- Closes the opening under a model aeroplane's nose, through which the battery is changed and unplugged.
- Datum: the rear edge of the opening, on the centre line, measured along the flat belly.
- The nose block begins 138.5 mm ahead. The fuselage is 73 mm wide outside at the rear edge and 63 mm at the front, with straight sides.
- Two cross rails, each 6 mm thick, have pilot holes for 2.2 x 6.5 mm tapping screws at 20 mm either side of centre, 6.0 and 128.0 mm ahead.
- The rails' undersides lie 1.5 mm above the belly's outer surface, and the side edges 1.55 mm. The hatch is to be flush with that surface.
- Loads: 5 N of air pressure at 30 m/s, or 7 N if the 112 g battery comes loose in a 6 g pull-up.
- It meets grass and fuel residue, and is taken off often. 50 a year.

A flat cover with a few newtons on it needs no ribs or frame. What matters is that its screw holes last. The rear pair lies only 5.6 mm from the edge, where solid wood could split along the grain, so the hatch is plywood.

At 1.5 mm thick it lies flush with the belly, and the 6.5 mm screws still reach 5 mm into the 6 mm rails without coming through. Seven newtons spread over the 122 mm between the rails gives about 4 MPa, which plywood bears easily.

The outline follows the full outside width, so the sides' edges support the hatch all along. Gaps of about 0.4 mm at each end let it drop out under a coat of paint. The four 2.4 mm holes clear the screws. Everything is in one plane, so the laser cuts it complete.

The part in CadQuery (millimetres):

```python
"""Battery hatch. y runs forward along the belly from a point 359.3 mm behind the opening's rear edge, and z = 0 is the middle of the hatch's thickness."""

import math
import cadquery as cq

NOSE_Y = 843
PLAN = ((47.4, 410), (31.5, NOSE_Y))  # half width at y
BELLY = ((347, -16), (NOSE_Y, 26))  # underside
BELLY_T = 1.5
BATTERY_HATCH_Y = 705
HATCH_RAILS = (711, 832.5)
RAIL_SCREW_X = 20
CLEAR = 2.4


def on_slope(y):
    """How far along the sloping underside the station y lies."""
    (y0, z0), (y1, z1) = BELLY
    return (y - y0) * math.hypot(y1 - y0, z1 - z0) / (y1 - y0)


def half_width(y):
    """Half the fuselage's width at station y, on the straight run to the nose."""
    (x0, y0), (x1, y1) = PLAN
    return x0 + (x1 - x0) * (y - y0) / (y1 - y0)


def rail_screws(*rails):
    return [(x, on_slope(y)) for y in rails for x in (-RAIL_SCREW_X, RAIL_SCREW_X)]


rear, front = BATTERY_HATCH_Y + 0.4, NOSE_Y - 0.4

result = (
    cq.Workplane("XY")
    .polyline(
        [
            (-half_width(rear), on_slope(rear)),
            (half_width(rear), on_slope(rear)),
            (half_width(front), on_slope(front)),
            (-half_width(front), on_slope(front)),
        ]
    )
    .close()
    .pushPoints(rail_screws(*HATCH_RAILS))
    .circle(CLEAR / 2)
    .extrude(BELLY_T / 2, both=True)
)
```
